- Right side wall of a vacuum lid; an air cylinder that opens the lid pushes on it.
- Datum: the deck's top at the lid's front edge, y to the rear, z up.
- Neighbours, all 6061 plate and joined airtight: rim below, top face at z 11, its side band 12 wide; lid top above, underside at z 204; back wall, inner face at y 288; front wall, leaning back 20°, inner face at y 15.1 at the bottom and y 85.4 at the top.
- Cylinder pivot: flanged stud on the outer face at y 158.4, z 66.2, with four M4 screws on a 29 mm circle, at 45° to the axes.
- Cylinder force: 251 N at 8 bar, acting 46.5 outside the outer face.
- Vacuum: 95 kPa below atmosphere inside.
- One per machine, 120 a year.

Two things load this wall: the atmosphere over its whole face, and a cylinder that pushes on a stud held by four small screws. A 12 mm plate of 6061 serves for both and can be welded to the plates round it.

Against the vacuum, an upright strip sees 0.75 × 0.095 × 193² / 12² = 18 MPa, little for this alloy even where welding softens it.

The cylinder's moment is 251 × 46.5 = 11,700 N mm. The screws stand 20.5 mm apart in a square, so the two in tension take about 11,700 / (2 × 20.5) = 285 N each. Their threads are 8.2 deep, and the core hole goes to 9.3. In 12 mm that leaves 2.7 of solid metal, so they can't leak. An 8 mm wall would be drilled through.

The outline is milled to fit between the neighbours: 193 high, 273 long at the bottom and 203 at the top, with the front edge at 20°. The edges are square to the faces.

The part in build123d (millimetres):

```python
"""Lid right. Outer face on z = 0; the deck lies at y = 0, and x runs back from the lid's front edge."""

from math import cos, radians, sin, tan
from build123d import *

X, Y, Z = Vector(1, 0, 0), Vector(0, 1, 0), Vector(0, 0, 1)
HIGH = (Align.CENTER, Align.CENTER, Align.MAX)
G18, G14, G38 = 9.73, 13.16, 16.66  # ISO 228 G1/8, G1/4 and G3/8
PITCH = {3: 0.5, 4: 0.7, 5: 0.8, 6: 1, 8: 1.25, 10: 1.5, 12: 1, 20: 1.5, 22: 1.5, 30: 1.5, G18: 0.907, G14: 1.337, G38: 1.337}
LID_H = 216
LID_Y = 50
LID_LEAN = 20
LID_LAND = 4.5
LID_D, WALL, RIM_STOCK = 300, 12, 1  # the rim's stock is faced off after welding
RIM_H = WALL - RIM_STOCK
WALL_THREAD = 8.2  # blind, so that the lid stays tight
CYL_LEAN = 11
ANCHOR_Y = 200
ANCHOR_UP = 23
CYL_ROD_OUT = 44
CYL_SPARE = 11  # stroke left with the lid shut, so that the cylinders pull it onto its seal
ROD_END_L = 36
ROD_END_IN = 13
CYL_SHOULDER = ROD_END_L - ROD_END_IN + CYL_ROD_OUT + CYL_SPARE  # from the rod end's eye
SWIVEL_DROP = 34
STUD_PCD = 29
LINK = CYL_SHOULDER - SWIVEL_DROP


def at(point, axis=Z, x=None):
    """A place whose own z lies along axis."""
    return Location(Plane(origin=point, x_dir=x or (Y if abs(Vector(axis).X) > 0.9 else X), z_dir=axis))


def level(points, z, axis=Z, x=None):
    """Places at the points (x, y), all at one height."""
    return [at((u, v, z), axis, x) for u, v in points]


def ring_of(diameter, count=4, start=45):
    return [(diameter / 2 * cos(radians(start + 360 / count * k)), diameter / 2 * sin(radians(start + 360 / count * k))) for k in range(count)]


def drilled(places, d, depth):
    with Locations(*places):
        Cylinder(d / 2, depth, align=HIGH, mode=Mode.SUBTRACT)


def thread_core(d):
    return {G38: 15}.get(d, round(d - PITCH[d], 1))


def tapped(places, d, depth):
    """Blind threads, with the core drilled on for the tap's lead."""
    drilled(places, d, depth)
    drilled(places, thread_core(d), depth + 1.5 * PITCH[d])


def outer_front(height):
    """How far the outside of the lid's front lies behind its front edge, at a height above the deck."""
    return (height - LID_LAND) * tan(radians(LID_LEAN))


def inner_front(height):
    return outer_front(height) + WALL / cos(radians(LID_LEAN))


PIVOT = (ANCHOR_Y - LID_Y + LINK * sin(radians(CYL_LEAN)), ANCHOR_UP + LINK * cos(radians(CYL_LEAN)))  # on the lid's side

with BuildPart() as plate:
    with BuildSketch():
        Polygon((inner_front(RIM_H), RIM_H), (LID_D - WALL, RIM_H), (LID_D - WALL, LID_H - WALL), (inner_front(LID_H - WALL), LID_H - WALL), align=None)
    extrude(amount=-WALL)
    tapped(level([(PIVOT[0] + u, PIVOT[1] + v) for u, v in ring_of(STUD_PCD)], 0), 4, WALL_THREAD)

result = plate.part
```
